Where two limbs of a robot arm join, eight countersunk screws sit round a cylindrical neck. We need a cover over them that a fitter can take off and put back.

- Neck: Ø62. The screw heads, Ø5.5, lie just below its surface.
- Free width along the neck: 7.2 mm, between a loose plastic ring on one side, which does not turn, and a face on the other that may turn against the neck at up to 220°/s. The screw heads reach 0.55 mm under the ring, which slides clear of them once the cover is off.
- The limbs beside it are Ø65, or Ø66 where the face turns; the cover may stand up to 1.5 mm proud of them.
- It must stay put with no fastener, keep splashes off the screws and be kind to hands.
- There are four in each arm, so 2,400 a year.

With no fastener allowed, the band has to hold itself. I make it a closed silicone ring with a 60.7 mm bore. On the Ø62 neck it is stretched by 2.1%, enough to grip, and a fitter can still roll it off by hand, past the face that may turn and onto the limb behind it, Ø65 or Ø66, where it waits stretched by 7 to 9%. On the ring's side most limbs run only some 6 mm before they widen, too short for the band. Being closed, it is best put on before the two limbs are joined. To replace a torn one, the tool comes off and a new band is stretched over the free end of the arm and each bend up to its seat: the largest is some 295 mm round against the band's 191 mm, a stretch of 55%, which silicone bears. Failing that, the joint is taken apart.

It is 7 mm wide, which leaves 0.2 mm in the 7.2 mm space, so it need not rub on the turning face. The fitter pushes it up against the plastic ring: a gap there would lie right over the screw heads. That keeps splashes off them, but it is no tight seal, and water left standing on the seam can still creep in. The free outside is Ø65.4, a wall of 2.35 mm. Stretched, the band comes to about Ø66.6 and stands some 0.8 mm proud, a soft edge within the limit.

The section is a plain rectangle, so the mould is simple: the band is pressed in a shut mould and pulled off its core. A split band would need a clasp and would let water in at the joint.

The part in build123d (millimetres):

```python
"""Cover band 14."""

from types import SimpleNamespace as Sizes
from build123d import *

NECK_PITCH = 9
NECK_WALL = 3.5
BAND_WALL = 1.5
BAND_WIDTH = 7
BAND_STRETCH = 0.021
DOWEL_INSET = 3.5
NUT_LENGTH = 4.5
SEAL_WIDTH = 4
HUB_COLLAR = 3
CUP_PILOT = 1.5
FLANGE_PILOT = 2
TUBE_STOP = 0.8
CLAMP_GAP = 0.2  # between output flange and hub, so that their screws bear on the inner ring alone
THIN_BEARING = 4
PRELOAD_WASHER = 1
CAM_PILOT = 2.5
CAM_WEB = 3
PLATE = 4.5
PLATE_LIP = 0.8
REGISTER_STEP = 0.5
FRICTION = 1.2
WAVE = 0.8
SHAFT_FLAT = 0.6
STAR = 1
BOARD = 1.6
BOARD_POST = 8
BRACKET_POST = 11
READER = 1
AIR_GAP = 0.4
CODE_RING = 1.5
TUBE_SINK = 2
HOLDER_WALL = 4


def joint_sizes(**given):
    """A joint size with its stations. z runs from the output to the lid, and the side port lies along +x at z = 0."""
    s = Sizes(**given)
    s.neck = s.port - 2 * BAND_WALL
    s.spigot = s.neck - 2 * NECK_WALL
    s.dowel_r = s.spigot / 2 - DOWEL_INSET
    s.pocket, s.pocket_z, s.pocket_x = s.spigot - 10, 2.5, s.gear / 2 + 3  # cable room in the port
    s.nut = s.roller[1] + 2
    s.z_flange = -s.front - NECK_PITCH
    s.z_roller = -s.front + NUT_LENGTH
    s.z_collar = s.z_roller + s.roller[2]
    s.z_hub = s.z_roller + FLANGE_PILOT + CLAMP_GAP
    s.z_tube = s.z_hub + TUBE_STOP
    s.z_cup = s.z_collar + HUB_COLLAR - CUP_PILOT
    s.z_wall = s.z_cup + s.cup
    s.z_spline = s.z_wall - s.spline
    s.z_cam = s.z_wall - CAM_PILOT - CAM_WEB
    s.z_lip = s.z_wall + SEAL_WIDTH + 1
    s.z_thin = s.z_lip + PRELOAD_WASHER
    s.z_boss = s.z_thin + THIN_BEARING - 0.5
    s.z_back = s.z_wall + s.bulkhead
    s.z_stack = s.z_back + 1 + s.coils
    s.z_rotor = s.z_stack - 1
    s.z_ledge = s.z_stack + s.stack + 6
    s.z_plate = s.z_ledge + PLATE
    s.z_brake = s.z_plate - PLATE_LIP
    s.z_ball = s.z_brake - s.ball[2]
    s.z_flats = s.z_brake - 0.3
    s.z_wave = s.z_brake + 2 * FRICTION + STAR
    s.z_board = s.z_plate + BOARD_POST
    s.z_parts = s.z_board + BOARD
    s.z_motor_code, s.z_output_code = s.z_board - READER - AIR_GAP, s.z_parts + READER + AIR_GAP  # the coded faces of the encoder rings
    s.z_clip = s.z_motor_code - CODE_RING - s.clip[1]
    s.shim = round(s.z_clip - s.z_wave - WAVE, 1)
    s.z_bracket = s.z_parts + BRACKET_POST
    s.z_land = s.z_plate + s.pillar
    s.tube_length = round(s.z_bracket - TUBE_SINK - s.z_tube)
    s.flats = s.ball[0] - 2 * SHAFT_FLAT
    s.cam_r = (s.thin[0] + s.tube + 1) / 4
    s.pin_r, s.lead_r = s.lid_r - 3, s.post_r + 2
    s.register = s.gear + REGISTER_STEP
    s.holder, s.holder_r = s.steady[1] + 2 * HOLDER_WALL, (s.steady[1] + HOLDER_WALL) / 2
    s.terminal_r = max(s.lead_r - 10, s.code / 2 + 4.5)
    return s


SIZE_14 = joint_sizes(
    size=14, front=67.5, top=48, nose=66, belly=70, tail=63, port=65, seat=41, split=21, slant=23, edge=4, blend=2.5, disc=40, lid_r=26,
    bore=61, lid_bore=60.5, radial=8, roller=(30, 55, 10), seal=(40, 47), dish=31, screw=3, flange_screws=(6, 11.5), cup_screw=4, cup_screws=(6, 9.25),
    gear=50, teeth=35.6, cup=23.5, boss=(25, 3), spline=6, spline_screws=(8, 22), tube=11, thin=(20, 27), ball=(15, 24, 5), clip=(14.3, 1),
    bulkhead=9.5, stack=14, coils=4, stator_bore=35, rotor_bore=26, plate_r=27.5, post_r=25.5, board=58, pillar=31, plug_r=18,
    hub_dowel=(2, 6), hub_dowels=(2, 13), tube_bore=9.5, tube_seal=(11, 22), grommet=(2.5, 7), port_wires=8, tube_wires=6, onward_amps=2.7,
    code=29, pole=1.28, steady=(15, 21), shim_d=21, brake_plug=(18, 131))
UP = (Align.CENTER, Align.CENTER, Align.MIN)


def ring(bore, outside, height):
    with BuildPart() as part:
        Cylinder(outside / 2, height, align=UP)
        Hole(bore / 2)
    return part.part


s = SIZE_14

result = ring(round(s.neck * (1 - BAND_STRETCH), 1), s.port + 0.4, BAND_WIDTH)
```
